Plastic covers hang outside the decks of a walking-assist robot. This piece joins an upright stretch of cover to a deck, standing on it or hanging beneath it.

- Deck: two tapped M5 holes, 60 and 80 mm inward from the piece's outermost face.
- Cover fixing: 45 mm off the deck's face, on a level axis. In most places a rubber well nut (9.5 mm hole, 16 mm flange) receives the cover's screw. In four places an M5 screw with a 15 mm washer goes outward into a pad on the cover.
- Covers vary by about 2 mm, so the fixing must adjust inward and outward, and at the pads also sideways and in height.
- Load: a 100 N push on the cover at one fixing.
- Dry indoor use.
- 70 a year.

An angle of sheet steel answers this: laser cut flat, one bend, no welding. Galvanised sheet needs no paint behind a cover.

The foot is 90 mm long, to carry both deck screws, and the leg 57 mm high, to surround a hole at 45 mm. That one 9.5 mm hole serves both fixings. The well nut fills it, while an M5 pad screw floats a good 2 mm in it under its washer. The foot's holes are slots, 9.5 x 5.5 mm, running toward the cover, so the leg can be set 2 mm in or out before tightening.

A 100 N push at 45 mm gives 4.5 N m. Across a slot, the 36 mm wide, 3 mm thick foot has 30.5 x 3² / 6 = 46 mm³ left, so the stress is 98 MPa, which mild sheet bears. The bend's inside radius equals the thickness.

The model, in OpenSCAD:

```openscad
// Cover bracket.

$fn = 96;

CLEAR_5 = 5.5;
BRACKET_W = 36;
BRACKET_T = 3;
BRACKET_BEND = 3;
BRACKET_FOOT = 90;
BRACKET_H = 57;
BRACKET_EYE = 45;
BRACKET_SCREWS = [60, 80];
BRACKET_SLOT = 9.5;
EYE_D = 9.5;  // a screw floats 2 mm in the eye, or leans 1 mm in its rubber well nut
eps = 0.01;

function arc(c, r, from, to, steps = 24) =
    [for (i = [0 : steps]) let (a = from + (to - from) * i / steps) c + r * [cos(a), sin(a)]];

// A strip of that width along x, with a foot along y, a leg along z and that radius inside its bend.
module folded(foot, height, t, radius, width) {
    centre = [radius + t, radius + t];
    rotate([90, 0, 90])
        linear_extrude(width, center = true)
            polygon(concat(
                arc(centre, radius + t, 180, 270),
                [[foot, 0], [foot, t]],
                arc(centre, radius, 270, 180),
                [[t, height], [0, height]]
            ));
}

// A slot along y, of that length over all.
module slot(length, d) {
    hull()
        for (s = [-1, 1])
            translate([0, s * (length - d) / 2])
                circle(d = d);
}

difference() {
    folded(BRACKET_FOOT, BRACKET_H, BRACKET_T, BRACKET_BEND, BRACKET_W);

    for (y = BRACKET_SCREWS)
        translate([0, y, -eps])
            linear_extrude(BRACKET_T + 2 * eps)
                slot(BRACKET_SLOT, CLEAR_5);

    translate([0, BRACKET_T / 2, BRACKET_EYE])
        rotate([90, 0, 0])
            cylinder(d = EYE_D, h = 2 * BRACKET_T, center = true);
}
```
